Two of these per robot arm, 12,000 a year, join an 85 mm tube to the 116 mm port of a joint housing. Datum: z = 0 is the floor of the port, on the tube's axis.

The port has a collar, 106 mm inside and 12.8 mm long. Ten M4 × 10 countersunk screws come in radially through it at z = 6.4, every 30° from ±30° to ±150°, and their tips reach radius 46.25. A 3.2 mm notch at 180° fixes the angle. A 13 mm wide rubber band round the collar needs a 116 mm shoulder to end against.

The tube starts at z = 34. It is bored to 80 mm for 21 mm, with a keyway at 0°, 3.05 mm wide and with its floor at radius 41.1.

The joint passes 350 N·m at worst, bending or twisting. Wires run through the centre.

Everything here is round except the holes, so it is turned from thick 6061 tube and drilled in a jig.

The spigot is 105.88 mm, which slides into the collar with 0.12 mm of play. Its wall is 6.7 mm, tapped right through, so the screw tips end at the bore. In torsion each M4 carries 350 / 0.053 / 10 = 660 N. A 3 mm dowel stands 2.5 mm out into the notch.

At z = 13 the 116 mm shoulder stops the band. After a 4 mm land, an arc of 22 mm radius leads down to the tube's 85 mm, so there is no sharp step to collect dirt.

The plug is 79.84 mm in diameter and 20 mm long, for bonding with a 0.08 mm gap. Twisting loads that bond to 1.7 MPa. The plug's wall is 2.9 mm, where bending gives about 27 MPa. A second dowel, 0.9 mm above the tube's seat, runs in the keyway. Inside, a 45° cone joins the two bores.

CAD program (build123d, mm):

```python
"""Upper flare."""

from math import cos, dist, radians, sin
from types import SimpleNamespace
from build123d import *

class Sizes(SimpleNamespace):
    """A group of named sizes."""
    __hash__ = object.__hash__


UPPER_ARM = 425
UPPER_SIDE = 138
SEAM_PLAY = 0.12
BOND_PLAY = 0.08
LEAD_IN = 0.5
PITCH = {2: 0.4, 2.5: 0.45, 3: 0.5, 4: 0.7, 6: 1, 8: 1.25}
CAST_FILLET = 1.5
LARGE_SEAM = Sizes(d=116, collar=113, bore=106, band=13, screw=4, length=10, sink=0.25)
SMALL_SEAM = Sizes(d=77, collar=74, bore=68, band=8.5, screw=3, length=8, sink=0.15)
SEAM_ANGLES = [side * a for side in (1, -1) for a in range(30, 180, 30)]  # five a side
COLLAR_GAP = 0.2
SLIDE_RING = 1
DOWEL = Sizes(d=3, length=8, proud=2.5, notch=3.2, angle=180)
BOARD_THICK = 1.6
PLATE_THICK = 1.5
POST = Sizes(flats=5, screw=3, lower=20, upper=8, stud=7, tapped=6.5)
STAR = Sizes(thick=2, arms=4, gap=1.8, washer=1, play=0.2, preload=0.2)
SHIM = 1  # behind the clutch spring; picked in steps of 0.1 at the module's brake test
KEYWAY = Sizes(wide=3, deep=0.9)  # in the input shaft, for the friction washers' tabs and the encoder hub's set screw
PIN = Sizes(d=7, body=7.5, stem=2.5, length=15, bore=4.5, deep=6, stroke=2.5, under=0.5, play=0.06, floor=0.5, bush=10, boss=14)
GRUB = Sizes(d=2.5, length=3, wall=3.5, collar=4.5, flat=0.2)  # set screws of both encoders, and the flat on the cable tube
RING = Sizes(lift=14.5, thick=2, gap=0.3, inward=5.5, outward=7, wide=14, screws=(3, 4))
RING.head = POST.lower - RING.lift - RING.thick - RING.gap
LARGE = Sizes(
    name="Large", seam=LARGE_SEAM, d=116, blend=7, end=-62, rim=40, top=65, wall=3,
    lid_rows=((0, 0), (0.25, 1.2), (0.5, 2.6), (0.72, 4.2), (0.88, 6.2), (0.97, 9), (1, 12)),  # share of the height, inset
    lid_shift=0.3, lid_tilt=0.25,
    window=15, channel=22, port_floor=27, waist=2, port_draft=1, ribs=(20, 70, 110, 160, 200, 250, 290, 340),
    gear=110, gear_face=-31, gear_length=34, hat=3.5, stack=24, race=90, spline=85, spline_width=10, cup=61.2,  # size 25
    gear_circle=102, flange_circle=77, bolts=12, flange_bolts=16, screw=4, gear_screw=30, flange_screw=25, deck=6, pilot=3.5, o_ring=(65, 1.5),
    stator=76, stator_bore=46, stack_z=(-24.5, 1.5), end_turn=3.5, ceiling=6.5, rear_wall=3.5, sleeve=4, lead_way=(8, 6.5),
    bearing="6805", bearing_size=(25, 37, 7), inner_ring=28.8, lip=33, front_z=-73, rear_z=7.5, seat_mouth=4, bore_ring=(39, 32.5, 1.5), preload=60,
    shaft_bore=21, cam_seat=28, seal=(30, 37, 4), seal_plate=(80, 2), collar=36, rotor_seat=32,
    circlip=(23.9, 28.2, 1.2), washer=32, pin_at=(32.5, 270), star_root=40, star_arm=8, clutch=Sizes(fitted=3.6, free=6, turns=10, strip=0.32, newtons=580), key_angle=208,
    tube=20, tube_bore=17, tube_bearing="6704", tube_bearing_size=(20, 27, 4), tube_inner_ring=22.4, boss=4, grease=26,
    bush=Sizes(bore=3, neck=14, d=17), tab=(45.5, 6.5),
    board=102, board_bore=29, notch=(41, 22), post_circle=92, post_spot=12, post_angles=(45, 135, 225, 315), disc=50, head_angle=180, ring=39, ring_angle=90,
    sockets={"port power": (42, 26), "port bus": (34, 0), "bore power": (44.5, 78), "bore bus": (44, 250), "motor": (40, 336), "motor encoder": (44, 157), "output encoder": (44, 97),
             "wrist power": (44.5, 113)})
SMALL = Sizes(
    name="Small", seam=SMALL_SEAM, d=77, blend=5, end=-48, rim=26.5, top=53, wall=2.5,
    lid_rows=((0, 0), (0.19, 0.3), (0.41, 0.7), (0.66, 1.3), (0.86, 2.5), (0.97, 4.6), (1, 7)), lid_shift=0.1, lid_tilt=0,
    window=11, channel=16, port_floor=22, waist=0.6, port_draft=1.5, ribs=(22.5, 112.5, 157.5, 202.5, 247.5, 337.5),
    gear=70, gear_face=-26, gear_length=23.5, hat=2.5, stack=14.5, race=55, spline=50, spline_width=6, cup=35,  # size 14
    gear_circle=64, flange_circle=44, bolts=8, flange_bolts=8, screw=3, gear_screw=20, flange_screw=16, deck=5.5, pilot=2.5, o_ring=(37, 1),
    stator=50, stator_bore=31, stack_z=(-20, -10), end_turn=3.5, ceiling=-5, rear_wall=2.5, sleeve=3, lead_way=(4, 4.4),
    bearing="6803", bearing_size=(17, 26, 5), inner_ring=19.9, lip=23.5, front_z=-55, rear_z=-2, seat_mouth=-5, bore_ring=(27.2, 22.9, 1.2), preload=30,
    shaft_bore=13, cam_seat=19, seal=(22, 28, 4), seal_plate=(54, 1.5), collar=25, rotor_seat=22,
    circlip=(16.2, 19.5, 1), washer=22.5, pin_at=(21, 245), star_root=27, star_arm=5, clutch=Sizes(fitted=1.5, free=3.5, turns=6, strip=0.18, newtons=120), key_angle=196,
    tube=12, tube_bore=9, tube_bearing="6701", tube_bearing_size=(12, 18, 4), tube_inner_ring=13.9, boss=2, grease=16.5,
    bush=Sizes(bore=2, neck=9, d=12), tab=(29, 4),
    board=67, board_bore=20, notch=(27, 14), post_circle=60, post_spot=10, post_angles=(60, 180, 300), disc=28, head_angle=130, ring=26, ring_angle=210,
    sockets={"port power": (26.5, 31), "port bus": (20.5, 3), "bore power": (24, 88), "bore bus": (27, 276), "motor": (25, 328), "motor encoder": (27.5, 162), "output encoder": (28, 212)})
for s in (LARGE, SMALL):  # levels that follow from the stack of parts
    s.face = s.end - SLIDE_RING - s.seam.band
    s.gear_end = s.gear_face - s.gear_length
    s.clip_z = s.rear_z + s.bearing_size[2]
    s.star_z = s.clip_z + s.circlip[2] + STAR.washer
    s.clutch_z = s.star_z + STAR.thick + STAR.washer
    s.top_clip_z = s.clutch_z + s.clutch.fitted + SHIM
    s.pin_z = s.star_z - PIN.under - PIN.body
    s.hub_top = s.clip_z + 1.5
    s.board_z = s.pin_z + PIN.length + 2
    s.board_top = s.board_z + BOARD_THICK
    s.plate_z = s.board_top + POST.lower
    s.lid_seat = s.plate_z + PLATE_THICK + POST.upper
    s.lead_x = (s.stator - s.lead_way[1]) / 2 - 1.5
    s.key_floor = s.bearing_size[0] / 2 - KEYWAY.deep
    s.collar_z = s.board_top + RING.lift - GRUB.collar
LARGE_PORT = UPPER_SIDE + LARGE.face
UPPER_TUBE, FOREARM_TUBE = Sizes(d=85, wall=3), Sizes(d=70, wall=2.5)  # walls
LAP, PLUG_WALL = 20, 3  # bonded lap of a flare in its tube
TUBE_KEY = Sizes(length=5, proud=0.9, at=15, wide=3.05, deep=1.1)  # a dowel in each flare runs in the tube's one keyway, so the link's axes come out parallel
UPPER_FLARE = Sizes(seam=LARGE_SEAM, tube=UPPER_TUBE, land=4, length=34, radius=22, key_angle=0)
UPPER_TUBE.length = UPPER_ARM - 2 * (LARGE_PORT + UPPER_FLARE.length)
DOWN = (Align.CENTER, Align.CENTER, Align.MAX)


def polar(r, angle, z=0):
    return (r * cos(radians(angle)), r * sin(radians(angle)), z)


def frame(origin, x, z):
    return Plane(origin=origin, x_dir=x, z_dir=z).location


def radial(r, angle, z):
    """A place on a cylinder, with its Z pointing outward."""
    return frame(polar(r, angle, z), (0, 0, 1), polar(1, angle))


def contour(*corners):
    """Corners (r, z) of a turned outline; a third number chamfers that corner, ("R", radius) before a corner leads to it on an arc."""
    points, rounds = [c for c in corners if c[0] != "R"], {b: a[1] for a, b in zip(corners, corners[1:]) if a[0] == "R"}
    out = []
    for before, here, after in zip(points[-1:] + points, points, points[1:] + points[:1]):
        if len(here) == 2:
            out.append((*here, rounds.get(here, 0)))
            continue
        for other in (before, after):
            share = here[2] / dist(here[:2], other[:2])
            out.append((here[0] + (other[0] - here[0]) * share, here[1] + (other[1] - here[1]) * share, 0))
    return out


def half_section(outline, rounded=(), radius=CAST_FILLET):
    """The sketch of an outline in the XZ plane, to be revolved about Z; the corners listed in rounded get a fillet."""
    with BuildSketch(Plane.XZ) as sketch:
        with BuildLine():
            for a, b in zip(outline[-1:] + outline, outline):
                RadiusArc(a[:2], b[:2], b[2]) if b[2] else Line(a[:2], b[:2])
        make_face()
        if rounded:
            fillet([v for v in sketch.vertices() if any(dist((v.X, v.Y), p) < 0.01 for p in rounded)], radius)
    return sketch.sketch


def drilled_depth(d, thread):
    return thread + 2 * PITCH[d]


def tapped(places, d, thread):
    """Tapped holes along -Z of each place, with the tap drill's run-out below the thread."""
    with Locations(*places):
        Cylinder(d / 2, thread, align=DOWN, mode=Mode.SUBTRACT)
        Cylinder((d - PITCH[d]) / 2, drilled_depth(d, thread), align=DOWN, mode=Mode.SUBTRACT)


def drilled(places, d, depth):
    with Locations(*places):
        Cylinder(d / 2, depth, align=DOWN, mode=Mode.SUBTRACT)


def collar_length(seam):
    return seam.band - COLLAR_GAP


def seam_places(seam, r, angles=SEAM_ANGLES):
    return [radial(r, a, collar_length(seam) / 2) for a in angles]


def seam_thread(seam):
    return seam.length - (seam.collar - seam.bore) / 2 + 2


def spigot_holes(seam, place=Location()):
    tapped([place * p for p in seam_places(seam, seam.bore / 2)], seam.screw, seam_thread(seam))
    drilled([place * p for p in seam_places(seam, seam.bore / 2, [DOWEL.angle])], DOWEL.d, DOWEL.length - DOWEL.proud)


def tube_seat(tube):
    return tube.d - 2 * tube.wall + 1


def flare_outline(flare):
    seam, spigot, plug, end = flare.seam, (flare.seam.bore - SEAM_PLAY) / 2, (tube_seat(flare.tube) - 2 * BOND_PLAY) / 2, flare.length + LAP
    mouth = seam.bore / 2 - seam_thread(seam) + 1.75  # the screw holes are tapped right through
    bore = tube_seat(flare.tube) / 2 - PLUG_WALL
    return contour((mouth, 0, LEAD_IN), (spigot, 0, LEAD_IN), (spigot, seam.band), (seam.d / 2, seam.band), (seam.d / 2, seam.band + flare.land),
                   ("R", flare.radius), (flare.tube.d / 2, flare.length), (plug, flare.length), (plug, end, LEAD_IN), (bore, end, LEAD_IN),
                   (bore, seam.band + abs(mouth - bore)), (mouth, seam.band))


def flare_key(flare):
    return radial(tube_seat(flare.tube) / 2, flare.key_angle, flare.length + TUBE_KEY.at)


flare = UPPER_FLARE

with BuildPart() as part:
    revolve(half_section(flare_outline(flare)), Axis.Z)
    spigot_holes(flare.seam)
    drilled([flare_key(flare)], DOWEL.d, TUBE_KEY.length)

result = part.part
```
